- The back of a toy spaceman's left leg, from hip to heel.
- Datum: hip axis where it meets the pelvis's side face; x outward, z up. The floor is at z -87.
- The front half meets it in the vertical plane through the axis, with the same outline there. It offers 4.6 mm bosses, 1.8 mm pilots for 2.3 x 6 tapping screws, at x 9.6, z -10.5 and x 12.5, z -56; a pin 2 mm thick and 3 long at x 11.1, z -37; and a lip 0.5 by 0.8 mm.
- Pelvis: 9.25 mm hole with a 45 degree countersink, 9.85 mm wide at the face; 2.3 mm wall; 7 x 2 O-ring in a 10.1 mm seat 5.45 mm in; free depth 8.4 mm. Belt underside at z 9.6, sloping down from x 2.4 to z 6 at the side face. The leg swings back 87.5 degrees, until the thigh meets the belt.
- The figure's centre of mass is about 100 mm above the floor. It must stand on a 5 degree slope.
- Whole leg: 20 N sideways at the sole, 90 N pull.
- Yearly need: 100,000.

Standing sets the heel. The sole reaches 20 mm behind the joint plane, so with the centre of mass over that plane the figure tips back only at atan(20/100) = 11 degrees. That leaves room for a centre of mass somewhat further back.

At the top is half of the 9 mm hip peg with its 11.2 mm flange and ring groove. It stands on a 2.4 mm face, tied to the outer wall by two webs, because half of the foot's 20 N × 87 mm = 1.74 N m passes through it.

Two tubes surround the screw recesses. The heads seat 1.4 mm from the joint, so 4.6 mm of each screw enters the front's bosses. A 2.1 mm socket takes the pin and a rebate the lip.

It is a 1.2 mm ABS shell, injection moulded, with a slide for the flat sole and the gate on the peg's hidden end.

The part in CadQuery (millimetres):

```python
"""Left leg rear. x = 0 is the figure's middle, z = 0 the floor, and y points to the rear; the brief's datum lies at x 10.8, z 87."""

import math
import cadquery as cq

WALL = 1.2
DRAFT, RIB_DRAFT = 1.0, 0.6  # degrees
EDGE = 0.5  # radius on the edges of the armour
HIP_X, HIP_Z = 10.8, 87
JOINT_GAP = 0.3
BELT_Z = 96.6
LEG_X, LEG_LEAN = 25.5, 0.072
THIGH_R, THIGH_END, THIGH_CHAMFER, KNEE_CHAMFER = 9.3, 46, 3.1, 6
THIGH_FACES = [(HIP_X + JOINT_GAP, -0.006), (14.1, 0.012), (25.1, 0.095), (28.2, 0.09)]  # x at the hip, and its rise for each mm down
THIGH_DEPTHS = (10.6, 10.3)
THIGH_PLATE = [(24, 92.6), (29.9, 91.3), (32.4, 73), (30.2, 70.4), (24, 70.4)]
KNEE_Z, KNEE_R, KNEE_HALF = 63, 6.7, 13
ANKLE_Z, ANKLE_R, ANKLE_HALF = 13, 6.8, 19
LEG_ARMOUR = {
    "heel": ([(10.4, 28), (12.6, -2)], [(14, 25), (15.6, 23), (17, -2)],
             [((7, 15.6, 23), (8, 17, -2), (10.8, 11, 23)), ((0, 14, 25), (1, 14, 25), (0, 0, 26))]),
    "shin guard": ([(11, 56), (13.3, 35.6)], [(4, 56), (12, 51), (14, 43), (13.6, 38), (0, 35.6)], [((6, 12, 51), (7, 14, 43), (12.4, 8, 43))]),
    "side flap": ([(11.6, 56.3), (14.6, 32)], [(3.4, 56.3), (6.6, 50), (7.2, 38), (4.5, 32)], []),
    "shin": ([(10.1, 46), (10.6, 26), (9, 12)], [(11.5, 46), (13, 12)], [((6, 11.5, 46), (7, 13, 12), (10.1, 8, 46))]),
    "ankle": ([(11.7, 44), (14, 8)], [(6, 44), (9, 8)], [((10.2, 6, 44), (12, 9, 8), (11.7, 4.5, 44))]),
    "foot": ([(12.6, 18.6), (15.8, 12.4), (16.2, -2)], [(8, 18.2), (17.6, 14), (19.2, 5), (19.2, -2)],
             [((10.5, 19.2, 5), (15.9, 7, 5), (9.2, 17.6, 14))]),
    "sole": ([(16.9, 8.6), (17.4, -2)], [(4.5, 8.5), (19.8, 4), (20, -2)], [((11.6, 20, 0), (17.3, 6, 0), (11.5, 19.8, 4))]),
}  # outline, then profile and facets
LIP, LIP_HEIGHT, LIP_PLAY = 0.5, 0.8, 0.1
RIB, RIB_DROP = 1, 2  # thickness, and how far a tie rib stays below the rim
SCREW_SEAT = 1.4
CLEAR_D, RECESS_D = 2.5, 4.8  # for a 2.3 tapping screw
PIN_D = 2
LEG_SCREWS, LEG_PIN = [(20.4, 76.5), (23.3, 31)], (21.9, 50)
PEG_D, FLANGE_D, FLANGE_AT, GROOVE_AT = 9, 11.2, 2.5, 4.2  # 20 N sideways at the foot bends it with 25 MPa
RING_D = 7
GROOVE = 2.5
KEEPER_D = 8.6
KEEPER = 1.2
LIMB_FACE = 2.4
LIMB_FACE_D = 17
THIGH_FACE_END = 71  # the thigh's thick wall runs down past the place where it meets the belt
WEB = 1.1
HIP_CORE_D = 2.4
HIP_BLEND = 0.6
THIGH_WEB_Z = 3.3


def slope(degrees):
    return math.tan(math.radians(degrees))


def both_sides(half):
    """A symmetric outline from its half at x >= 0, given from the top down."""
    return [*half, *((-x, z) for x, z in reversed(half) if x)]


def box_outline(x0, x1, z0, z1):
    return [(x0, z0), (x1, z0), (x1, z1), (x0, z1)]


def outline_points(outline, y, grow=0.0):
    """The corners of an outline at depth y, its sides moved outward."""
    flat = [cq.Vector(x, z, 0) for x, z in outline]
    turn = math.copysign(1, sum(a.cross(b).z for a, b in zip(flat, flat[1:] + flat[:1])))
    points = []
    for before, here, after in zip(flat[-1:] + flat[:-1], flat, flat[1:] + flat[:1]):
        m, n = (way.normalized().cross(cq.Vector(0, 0, turn)) for way in (here - before, after - here))
        moved = here + (m + n) * (grow / (1 + m.dot(n)))
        points.append(cq.Vector(moved.x, y, moved.y))
    return points


def prism(outline, start=-1.0, stop=22.0, grow=0.0, draft=DRAFT, true_at=0.0):
    """An outline drawn out from depth start to stop. It narrows with depth; a negative draft widens it, for a pocket."""
    near, far = (outline_points(outline, y, grow + (true_at - y) * slope(draft)) for y in (start, stop))
    walls = zip(near, near[1:] + near[:1], far[1:] + far[:1], far)
    faces = [cq.Face.makeFromWires(cq.Wire.makePolygon(list(corners), close=True)) for corners in [near, far, *walls]]
    return cq.Solid.makeSolid(cq.Shell.makeShell(faces))


def post(x, z, d, start, stop, draft=0.0):
    """A round boss or hole, d across at depth start, that widens with depth."""
    at, way = cq.Vector(x, start, z), cq.Vector(0, 1, 0)
    if not draft:
        return cq.Solid.makeCylinder(d / 2, stop - start, at, way)
    return cq.Solid.makeCone(d / 2, d / 2 + (stop - start) * slope(draft), stop - start, at, way)


def cut_off(shape, at, normal):
    """Takes away all that lies beyond a plane."""
    beyond = cq.Workplane(cq.Plane(origin=at, normal=normal)).rect(400, 400).extrude(200)
    return shape.cut(beyond.val())


def block(outline, profile, inset=0.0, facets=(), edge=EDGE):
    """A faceted plate of armour: a drafted outline, cut to a side profile of (depth, z) points and by facets through three (x, depth, z) points, its edges rounded."""
    edge = 0 if inset else edge
    inside = cq.Vector(sum(p[0] for p in outline) / len(outline), 0, sum(p[1] for p in outline) / len(outline))
    solid = prism(outline, -2, max(p[0] for p in profile) + 1, -inset - edge)
    for corners in [*(((0, *a), (1, *a), (0, *b)) for a, b in zip(profile, profile[1:])), *facets]:
        a, b, c = (cq.Vector(*corner) for corner in corners)
        normal = (b - a).cross(c - a).normalized()
        normal = normal * math.copysign(1, normal.dot(a - inside))
        solid = cut_off(solid, a - normal * (inset + edge), normal).Solids()[0]
    if edge:
        shells = solid.shell([], edge, kind="arc").Shells()
        solid = cq.Solid.makeSolid(max(shells, key=lambda s: s.BoundingBox().DiagonalLength))
    return cut_off(solid, (0, 0, 0), (0, -1, 0)).Solids()[0]


def along(at, way):
    """The parting plane, with x along the axis of a turned form."""
    return cq.Workplane(cq.Plane(origin=(at[0], 0, at[1]), xDir=(way[0], 0, way[1]), normal=(0, -1, 0)))


def barrel(sketch):
    """The rear half of a turned form, from its profile in the parting plane."""
    return sketch.close().revolve(180, (0, 0, 0), (-1, 0, 0))


def turned(profile, x, z):
    """A whole turned form from (radius, depth) points."""
    return cq.Workplane("XY", origin=(x, 0, z)).polyline(profile).close().revolve(360, (0, 0, 0), (0, 1, 0))


def disc(at, way, radius, length, inset=0.0):
    """A false pivot: a short barrel with a rounded rim and a domed face."""
    r, top = radius - inset, length - inset
    sketch = along(at, way).moveTo(-2.2, 0).lineTo(-2, r)
    if inset:
        sketch = sketch.lineTo(top - 0.7, r)
    else:
        sketch = sketch.lineTo(top - 1.3, r).threePointArc((top - 0.85, r - 0.18), (top - 0.62, r - 0.62))
    return barrel(sketch.threePointArc((top - 0.17, r / 2), (top, 0))).val()


def hip_barrel(profile):
    return barrel(along((HIP_X, HIP_Z), (-1, 0)).polyline(profile))


def peg():
    """Half of a joint's peg: journal, the flange that keeps it in the torso, the ring's groove and the bead."""
    bead = GROOVE_AT + GROOVE
    end = bead + KEEPER
    return hip_barrel([(-1.4, 0), (-1.2, PEG_D / 2), (FLANGE_AT, PEG_D / 2), (FLANGE_AT + 0.07, FLANGE_D / 2), (GROOVE_AT - 0.12, FLANGE_D / 2),
                       (GROOVE_AT, RING_D / 2), (bead, RING_D / 2), (bead + 0.05, KEEPER_D / 2), (end - 0.6, KEEPER_D / 2),
                       (end - 0.1, KEEPER_D / 2 - 0.6), (end, 0)])


def peg_core():
    """The hollow of a peg, a narrow one that ends inside the flange."""
    r, end = HIP_CORE_D / 2, GROOVE_AT - WALL
    return hip_barrel([(-4.1, 0), (-4, r), (end - 0.1, r), (end, 0)])


def root_cone():
    """The blend between a peg and its limb."""
    r, out = PEG_D / 2, JOINT_GAP + 0.3
    return hip_barrel([(-out - 0.1, 0), (-out, r + HIP_BLEND + 0.3), (HIP_BLEND - JOINT_GAP + 0.3, r - 0.3), (HIP_BLEND - JOINT_GAP + 0.4, 0)])


def rib(x0, x1, z0, z1, start=0.0):
    return prism(box_outline(x0, x1, z0, z1), start or -1, draft=-RIB_DRAFT, true_at=start)


def core_pin(d, x, z):
    """A drafted hole down a boss, with a lead-in."""
    r, deep = d / 2, 24
    return turned([(0, -2), (r + 0.35, -2), (r + 0.35, 0), (r, 0.4), (r - deep * slope(RIB_DRAFT), deep), (0, deep)], x, z)


def screw_boss(x, z, reach):
    """The tube round the screw's recess; a rib ties it to the walls, reach to either side."""
    boss = cq.Workplane(obj=post(x, z, RECESS_D + 2 * 1.2, -1, 22, DRAFT))
    return boss.union(rib(x - reach, x + reach, z - RIB / 2, z + RIB / 2, RIB_DROP))


def screw_recess(x, z):
    r, top = RECESS_D / 2, 22
    return turned([(0, -1), (CLEAR_D / 2, -1), (CLEAR_D / 2, SCREW_SEAT), (r, SCREW_SEAT), (r + top * slope(DRAFT), top), (0, top)], x, z)


def pin_boss(x, z):
    """The socket that takes a locating pin."""
    return cq.Workplane(obj=post(x, z, PIN_D + 2.2, -1, 22, RIB_DRAFT)).cut(core_pin(PIN_D + 0.1, x, z))


def seam(room, gaps):
    """The rebate along the rim for the lip of the front shell; the lip is broken at the gaps, (x, z, diameter)."""
    edges = [e for f in room.Faces() if abs(f.Center().y) < 1e-4 for e in f.Edges()]
    rim = []
    for e in edges:
        if sum(e.isSame(other) for other in edges) == 1:
            a, b = (v.Center() for v in e.Vertices())
            straight = (b - a).Length > e.Length() - 1e-6
            rim.append(cq.Edge.makeLine(a, b) if straight else cq.Edge.makeThreePointArc(a, e.positionAt(0.5), b))
    rim = cq.Wire.assembleEdges(rim)
    outer, inner = rim.offset2D(LIP + LIP_PLAY, "arc")[0], rim.offset2D(-LIP_PLAY, "arc")[0]
    lip = cq.Workplane(obj=cq.Solid.extrudeLinear(outer, [inner], cq.Vector(0, LIP_HEIGHT + LIP_PLAY, 0)))
    for x, z, d in gaps:
        lip = lip.cut(post(x, z, d - 4 * LIP_PLAY, -1, 22))
    return lip


def on_leg(wide, z):
    return LEG_X - LEG_LEAN * z + wide


def armour(widths, profile, facets, inset=0.0):
    outline = [(on_leg(wide, z), z) for wide, z in both_sides(widths)]
    planes = [[(on_leg(way * wide, z), depth, z) for wide, depth, z in facet] for facet in facets for way in (-1, 1)]
    return block(outline, profile, inset, planes)


def thigh(inset=0.0):
    """Round about the hip at the top, with a wide chamfer down both edges."""
    wires = []
    for (x, lean), chamfer, way in zip(THIGH_FACES, (THIGH_CHAMFER, 0, 0, THIGH_CHAMFER), (1, 1, -1, -1)):
        less = inset + chamfer - (0.6 * inset if chamfer else 0)
        x += way * inset * (1 if chamfer else 0.4)
        profile = [((THIGH_R - less) * math.sin(a), HIP_Z + (THIGH_R - less) * math.cos(a)) for a in map(math.radians, (1, 42, 83))]
        profile[0] = (0, profile[0][1])
        more = KNEE_CHAMFER - chamfer if chamfer else 0
        profile += [(THIGH_DEPTHS[0] - less - more / 4, 68), (THIGH_DEPTHS[1] - less - more, THIGH_END + inset), (0, THIGH_END + inset - 1)]
        p = [cq.Vector(x + lean * (HIP_Z - z) + way * depth * slope(DRAFT), depth, z) for depth, z in profile]
        wires.append(cq.Wire.assembleEdges([
            cq.Edge.makeThreePointArc(*p[:3]), cq.Edge.makeThreePointArc(*p[2:5]), cq.Edge.makeLine(p[4], p[5]), cq.Edge.makeLine(p[5], p[0])]))
    solid = cq.Solid.makeLoft(wires, True)
    if inset:
        return solid
    return solid.fillet(1.2, [e for e in solid.Edges() if e.Center().z > THIGH_END + 2 and e.BoundingBox().ylen > 0.1])


def leg_forms(inset=0.0):
    """The solids of a leg, made one; with an inset, the room inside them."""
    forms = [thigh(inset), block(THIGH_PLATE, [(3, 92.6), (5.4, 89.5), (5.4, 73.5), (3.4, 70.4)], inset, [((28.6, 5.4, 89.5), (30.7, 5.4, 74), (30.1, 3.6, 89.5))])]
    for name, (widths, profile, facets) in LEG_ARMOUR.items():
        if name != "sole" or not inset:  # the welt of the sole is solid
            forms.append(armour(widths, profile, facets, inset))
    for way in (-1, 1):
        forms.append(disc((on_leg(way * (KNEE_HALF - 4), KNEE_Z), KNEE_Z + way * 0.4), (way, way * LEG_LEAN / 2), KNEE_R, 4, inset))
        forms.append(disc((on_leg(way * (ANKLE_HALF - 7), 0), ANKLE_Z), (way, 0), ANKLE_R, 7, inset))
    return forms[0].fuse(*forms[1:]).clean()


leg_skin = cut_off(leg_forms(), (0, 0, 0), (0, 0, -1))
leg_room = cut_off(leg_forms(WALL), (0, 0, WALL), (0, slope(DRAFT * 0.7), -1))
lip = seam(leg_room, [(HIP_X, z, LIMB_FACE_D + 1) for z in (HIP_Z, THIGH_FACE_END + LIMB_FACE_D / 2)])

outside = cq.Workplane(obj=leg_skin).union(peg()).union(root_cone())
for x, z in LEG_SCREWS:
    outside = outside.cut(screw_recess(x, z))

inside = cq.Workplane(obj=leg_room).cut(rib(HIP_X, HIP_X + JOINT_GAP + LIMB_FACE, THIGH_FACE_END, BELT_Z))
for z in (HIP_Z - THIGH_WEB_Z, HIP_Z + THIGH_WEB_Z):
    inside = inside.cut(rib(HIP_X, on_leg(KNEE_HALF, HIP_Z), z - WEB / 2, z + WEB / 2))  # they tie the peg to the far wall
inside = inside.union(peg_core())
for x, z in LEG_SCREWS:
    inside = inside.cut(screw_boss(x, z, 18))
inside = inside.cut(pin_boss(*LEG_PIN))

result = outside.cut(inside).cut(lip)
```
